Plastic covers on a picking robot slide on sideways and are held at their top by fixed holders. Design the holder. Heights count from the metal ledge it stands on, which has an M4 thread.

- The cover's outer face lies at 9. Its wall varies from 3.2 to 4.8 mm.
- The cover has an open slot, 12 wide, and needs 1.5 of play each way across it. Round the end position its face has a recess 0.8 deep, 23 long and 26 across, which should click home.
- A sprung ring, 7.5 bore and 3 thick, presses the wall up from below with 20 N. Its top is at 5 with a 4 mm wall. With the cover off it must stay on the holder and rise no higher than 6.
- The robot's frame is at 15.
- Hand force only, no tools at this end.
- 2,400 a year.

The cover's outer face is the only exact one, so the holder locates on that: a flat head above, with the sprung ring taking up the wall's scatter below.

It is turned from 6061-T6. The head is 22 mm across, 2 mm thick, and its underside lies at 8.2 mm, down in the recess. A ramp at the head's lower edge, 1.4 mm wide and 0.8 mm high, lets the cover ride out when pulled. The 9 mm neck leaves the slot its 1.5 mm each way.

Under the neck the shank is 7 mm, free in the ring's 7.5 mm bore. The step between them, at 6 mm, stops the ring when the cover is off; with the thinnest wall the ring stands at 5.8 mm and still presses. The button is 10.2 mm long and rests metal on metal, so its countersunk M4 screw can be tightened fully without pinching the cover.

CAD program (CadQuery, mm):

```python
"""Cover button, drawn head down: the head's top lies on z = 0, and the end that stands on the ledge at z = 10.2.

COVER_TOP and the heights worked out from it count from the robot's frame, 15 above the ledge.
"""

import cadquery as cq

CLEARANCE = {3: 3.4, 4: 4.5, 5: 5.5, 6: 6.6, 8: 9, 10: 11, 12: 14}
SUNK_HEAD = 2.24  # ISO 10642, times the thread
COVER_TOP = -6
COVER_WALL = 4
# the cover's top slides under four flat heads
COVER_BUTTON_HEAD = 22
COVER_BUTTON_HEAD_T = 2
COVER_BUTTON_RAMP = 1.4
COVER_BUTTON_NECK = 9
COVER_BUTTON_SHANK = 7
COVER_DETENT = 0.8
# presses the wall against the head, whether it is 3.2 or 4.8 thick
SLIDER_T = 3
SLIDER_SINK = 1.5
SLIDER_LIFT = 1
WAVE_SPRING = (13, 18, 3.5)  # bore, diameter, height as fitted; 7.5 free, 20 N

SLIDER_Z = COVER_TOP - COVER_WALL - SLIDER_T
TAB_TOP = SLIDER_Z + SLIDER_SINK - WAVE_SPRING[2]
BUTTON_TOP = COVER_TOP - COVER_DETENT + COVER_BUTTON_HEAD_T
BUTTON_L = BUTTON_TOP - TAB_TOP
BUTTON_NECK_END = BUTTON_TOP - SLIDER_Z - SLIDER_T - SLIDER_LIFT
COVER_BUTTON_OUTLINE = [
    (COVER_BUTTON_SHANK / 2, BUTTON_L),
    (COVER_BUTTON_SHANK / 2, BUTTON_NECK_END),
    (COVER_BUTTON_NECK / 2, BUTTON_NECK_END),
    (COVER_BUTTON_NECK / 2, COVER_BUTTON_HEAD_T),
    (COVER_BUTTON_HEAD / 2 - COVER_BUTTON_RAMP, COVER_BUTTON_HEAD_T),
    (COVER_BUTTON_HEAD / 2, COVER_BUTTON_HEAD_T - COVER_DETENT),
    (COVER_BUTTON_HEAD / 2, 0),
]

result = (
    cq.Workplane("XZ")
    .polyline([(0, BUTTON_L), *COVER_BUTTON_OUTLINE, (0, 0)])
    .close()
    .revolve(360, (0, 0, 0), (0, 1, 0))
    .faces("<Z")
    .workplane(origin=(0, 0, 0))
    .cskHole(CLEARANCE[4], SUNK_HEAD * 4, 90)
)
```
